- Holds a valve's piston at its end position when the air fails, and frees it when air returns.
- Distances are inward from the housing's side face. A 14 mm bore goes 10 mm deep; a 6 mm bore carries on into the cylinder, whose wall is at 17.5 mm, or at 16.5 mm for the pin that holds the valve open.
- The piston's hook crest lies at 17.75 mm and the floor of the groove behind it at 21 mm.
- A cover closes the 14 mm bore at the face and ends the lift. A 3.4 mm hole through it, on the pin's axis, vents the space above the head.
- A spring 8 mm across pushes inward with 16 N set and 24 N lifted.
- Cylinder air enters under the head through a 2 mm hole, 5.5 mm off the axis. It must lift the pin at 2 bar and not leak past.
- Side load 180 N, taken off before the pin lifts. It must be possible to draw the pin by hand from outside.
- 1,200 a year.

Air must beat the spring at 2 bar. Acting over the full 14 mm bore it gives 0.2 x 154 = 31 N against 24 N, so the head fills the bore at 13.85 mm. The 7 N left must cover seal drag, which needs testing. The head's groove squeezes a 1.5 mm cord by only 12%, to keep that drag low.

The nose is 5.95 mm across and reaches 20.5 mm in, 2.75 mm past the hook's crest. With 3.5 mm of lift it draws back to 17 mm, clear of the hook. A 0.75 mm chamfer helps it ride over the hook. Shear is only 180 / 27.8 = 6.5 MPa; wear matters more, so it is 420 steel, turned, hardened and ground on the nose.

Under the head an 8 mm step, 0.5 mm high, stands it off the floor so the air hole is never covered. The top has a spring pocket and an M3 thread for drawing the pin.

The part in FreeCAD (millimetres):

```python
"""Lock pin. Z = 0 is the tip of the nose, 20.5 mm in from the housing's side face with the pin set; Z points outward."""

import FreeCAD as App
import Part
from FreeCAD import Vector

guide_play = 0.05
small_screw = 3
small_thread = 7
small_drill = 9
pin_d, pin_l, pin_chamfer, pin_stop_d, pin_stop_t, pin_head_t, pin_pocket = 6, 10.5, 0.75, 8, 0.5, 6, 2.5
lock_d = 14
lock_play = 0.15
lock_groove = (11.35, 12.5, 2)
spring_seat_d = 8.5
tap_drill = {3: 2.5, 4: 3.3, 5: 4.2, 6: 5, 8: 6.8}


def hole(top, d, depth):
    """A round hole on the Z axis, down from the height top."""
    return Part.makeCylinder(d / 2, depth, Vector(0, 0, top - depth))


def turned(profile):
    """A body about Z from (diameter, z) corners."""
    points = [Vector(d / 2, 0, z) for d, z in profile]
    face = Part.Face(Part.makePolygon(points + points[:1]))
    return face.revolve(Vector(0, 0, 0), Vector(0, 0, 1), 360)


pin_nose, pin_head, pin_end = pin_d - guide_play, lock_d - lock_play, pin_l + pin_stop_t + pin_head_t
root, start, width = lock_groove
pin_outside = [(pin_nose - 2 * pin_chamfer, 0), (pin_nose, pin_chamfer), (pin_nose, pin_l), (pin_stop_d, pin_l), (pin_stop_d, pin_l + pin_stop_t),
               (pin_head, pin_l + pin_stop_t), (pin_head, start), (root, start), (root, start + width), (pin_head, start + width),
               (pin_head, pin_end)]

pin = turned([(0, 0), *pin_outside, (0, pin_end)])
pin = pin.cut(hole(pin_end, spring_seat_d, pin_pocket))
# without air, an M3 screw through the cover's vent draws the pin
pin = pin.cut(hole(pin_end, small_screw, small_thread))
pin = pin.cut(hole(pin_end, tap_drill[small_screw], small_drill))

result = pin
Part.show(result)
```
